We need the rear half of a small barrel that houses a drone's camera and tilts with it. 60,000 a year.

Datum: the barrel's centre; x along the tilt axis, y rearward, z up. The front half meets it at y 0, is 10.8 mm in radius, and has bosses for 1.6 mm thread-forming screws at (x 9.6, z 5) and (x -9.2, z -6.9). The image board, 13 mm square, has its back at y 3.5 and must be held forward. The camera gives off 0.6 W.

On the +x side a 4 mm motor shaft with a flat 1.3 mm behind its axis reaches in to x 10.8. On the -x side a hollow pivot, knurled to 7.6 mm, reaches in to x -10.5. Torque peaks at 3.2 mN m.

The barrel turns between cheeks 27.2 mm apart, ahead of a bridge at y 11.3, which should stop it at 35° of upward tilt.

If each half held half of a shaft, the tilt axis would depend on how the halves meet. So this half carries both shaft hubs complete, and the front half only clears them. The motor's shaft is bonded into a flatted seat and the pivot's knurl is pressed into a round one. Two slides form these seats.

ABS is light, which keeps the motor's work small, and it takes the press fit. The round wall is 1.2 mm thick. The barrel is 26.6 mm long at the middle, so it turns between the cheeks with 0.3 mm on each side; its ends taper for the mould.

Two ribs behind the image board press it forward when the screws close the halves. Plain ribs that end at its back, y 3.5, would only touch it: a board that is 0.1 mm thin would be loose, and one that is 0.1 mm thick would hold the halves apart. So the ribs end at y 3.7, and each has two pointed pips 0.4 mm high, which reach y 3.3. The screws crush these against the board by 0.1 mm if it is thin and by 0.3 mm if it is thick, so the halves still close. A fully round boss at the lower screw would pass the board's corner with only 0.04 mm, less than a board's outline varies. So this boss has a flat at x -6.8, from the parting face to y 4, which leaves 0.3 mm. Eight slots in the top, open to the parting edge, let the heat out without another slide. A lug reaching 12.3 mm from the axis meets the bridge at 35° up.

The part in FreeCAD (millimetres):

```python
"""Camera back."""

import math

import FreeCAD as App
import Part
from FreeCAD import Vector

WALL = 1.2
DRAFT = 0.7
SEAM = 0.1
SIDES = (1, -1)  # left, right
SMALL_CLEAR, SMALL_HEAD = 1.8, 3.4
LID = 1.1
CUP_D = 5.1
BARREL_R = 10.8
BARREL_X = 13.3
BRIDGE_Y = 11.3
SPIGOT_D = 4
SPIGOT_FLAT = 1.3
PITCH = (-35, 100)
STOP_R = 12.3
VENTS, VENT_SIZE = [s * x for s in SIDES for x in (2.3, 5, 7.7, 10.4)], (1.2, 4)  # cooling slots in the barrel's top
CAMERA_SCREWS, SENSOR_Y, HUB_X = [(9.6, 5), (-9.2, -6.9)], 2.5, 10.5
KNURL_D = 7.6


def lean(height, draft=DRAFT):
    return abs(height) * math.tan(math.radians(draft))


def prism(x0, x1, z0, z1, y0, y1, draft=DRAFT):
    """The rectangle in x and z at y0, drawn to y1, where it is narrower by its draft."""
    x0, x1 = sorted((x0, x1))
    ends = []
    for y, i in ((y0, 0), (y1, lean(y1 - y0, draft))):
        ends.append(Part.makePolygon([
            Vector(x0 + i, y, z0 + i),
            Vector(x1 - i, y, z0 + i),
            Vector(x1 - i, y, z1 - i),
            Vector(x0 + i, y, z1 - i),
            Vector(x0 + i, y, z0 + i),
        ]))
    return Part.makeLoft(ends, True, True)


def post(d, y0, y1, at, draft=DRAFT):
    """A boss or a hole along y, of diameter d at y0 and narrower at y1, with its seam on the outer side."""
    x, z = at
    height = abs(y1 - y0)
    if draft:
        shape = Part.makeCone(d / 2, d / 2 - lean(height, draft), height)
    else:
        shape = Part.makeCylinder(d / 2, height)
    turn = App.Rotation(Vector(1, 0, 0), -math.copysign(90, y1 - y0)) * App.Rotation(Vector(0, 0, 1), 0 if x > 0 else 180)
    shape.Placement = App.Placement(Vector(x, y0, z), turn)
    return shape


def pin(d, x0, x1):
    """A cylinder of diameter d around the x axis, with its seam toward +y."""
    shape = Part.makeCylinder(d / 2, abs(x1 - x0))
    shape.Placement = App.Placement(Vector(min(x0, x1), 0, 0), App.Rotation(Vector(1, 1, 1), 120))
    return shape


def polar(r, angle):
    return r * math.cos(math.radians(angle)), r * math.sin(math.radians(angle))


def spigot(x0, x1, room=0.0):
    """The gimbal motors' shaft with its flat toward +y."""
    flat = Part.makeBox(x1 - x0, 3 + SPIGOT_FLAT + room, 6, Vector(x0, -3, -3))
    return pin(SPIGOT_D + 2 * room, x0, x1).common(flat)


def barrel(inset=0.0):
    """The camera's barrel, whose ends have draft both ways from its middle."""
    x = BARREL_X - inset * 1.6
    tip = x - lean(12)
    plan = [(tip, -12), (x, 0), (tip, 12), (-tip, 12), (-x, 0), (-tip, -12), (tip, -12)]
    ends = Part.Face(Part.makePolygon([Vector(px, py, -12) for px, py in plan])).extrude(Vector(0, 0, 24))
    tube = pin(2 * (BARREL_R - inset), -15, 15)
    tube.rotate(Vector(0, 0, 0), Vector(1, 0, 0), 180)  # seam toward the front
    return tube.common(ends)


def shaft_seats():
    return [spigot(9, 15, SEAM / 2), pin(KNURL_D - 0.04, -15, -9)]


def shaft_hubs():
    return [pin(d + 2, s * HUB_X, s * 40) for s, d in zip(SIDES, (SPIGOT_D, KNURL_D))]


def barrel_half():
    """The camera's barrel behind its axis."""
    return barrel().cut(barrel(WALL)).common(Part.makeBox(40, 20, 40, Vector(-20, 0, -20)))


def pitch_stop(end):
    """A lug on the barrel, whose corner meets the yoke's bridge at that end of the pitch."""
    meets = math.degrees(math.acos(BRIDGE_Y / STOP_R))
    y, z = polar(STOP_R, -math.copysign(meets, end) - end)
    return prism(-0.8, 0.8, z * 0.7, z, y, 0, -0.5).cut(barrel(WALL / 2))


def barrel_vents():
    w, length = VENT_SIZE
    return [prism(x - w / 2, x + w / 2, 8.4, 12, 0, length, 1) for x in VENTS]


def camera_counterbores():
    return [post(SMALL_HEAD, LID, 14, at, -DRAFT) for at in CAMERA_SCREWS]


def make_camera_back():
    inside = barrel(WALL / 2)
    shell = barrel_half().fuse(pitch_stop(PITCH[0])).removeSplitter()
    shell = shell.cut(barrel_vents())
    for at in CAMERA_SCREWS:
        shell = shell.fuse(post(CUP_D + 0.2, 0, 12, at, -DRAFT).common(inside)).removeSplitter()
        shell = shell.cut(post(SMALL_CLEAR, 0, 3, at, 0))
    shell = shell.cut(prism(-6.8, -6, -8.4, -5.4, 4, 0, -DRAFT))  # flat on the lower boss, beside the image board's corner
    for s, half in zip(SIDES, (SPIGOT_D / 2 + 1, KNURL_D / 2 + 1)):  # ribs behind the image board, with pips that the screws crush against it, and ribs behind the hubs
        rib = prism(s * 3.4, s * 4.7, -6, 6, SENSOR_Y + 1.2, 12, -0.5).common(inside)
        shell = shell.fuse(rib).removeSplitter()
        pips = [post(0.6, SENSOR_Y + 1.2, SENSOR_Y + 0.8, (s * 4.05, z), 30) for z in (-5, 5)]
        shell = shell.fuse(pips).removeSplitter()
        rib = prism(s * HUB_X, s * 15, -half, half, 0, 12, -DRAFT).common(inside)
        shell = shell.fuse(rib).removeSplitter()
    # bonded on the pitch motor's flatted shaft, and pressed on the pivot's knurl
    shell = shell.fuse([hub.common(barrel()) for hub in shaft_hubs()]).removeSplitter()
    return shell.cut(camera_counterbores() + shaft_seats()).removeSplitter()


result = make_camera_back()
Part.show(result)
```
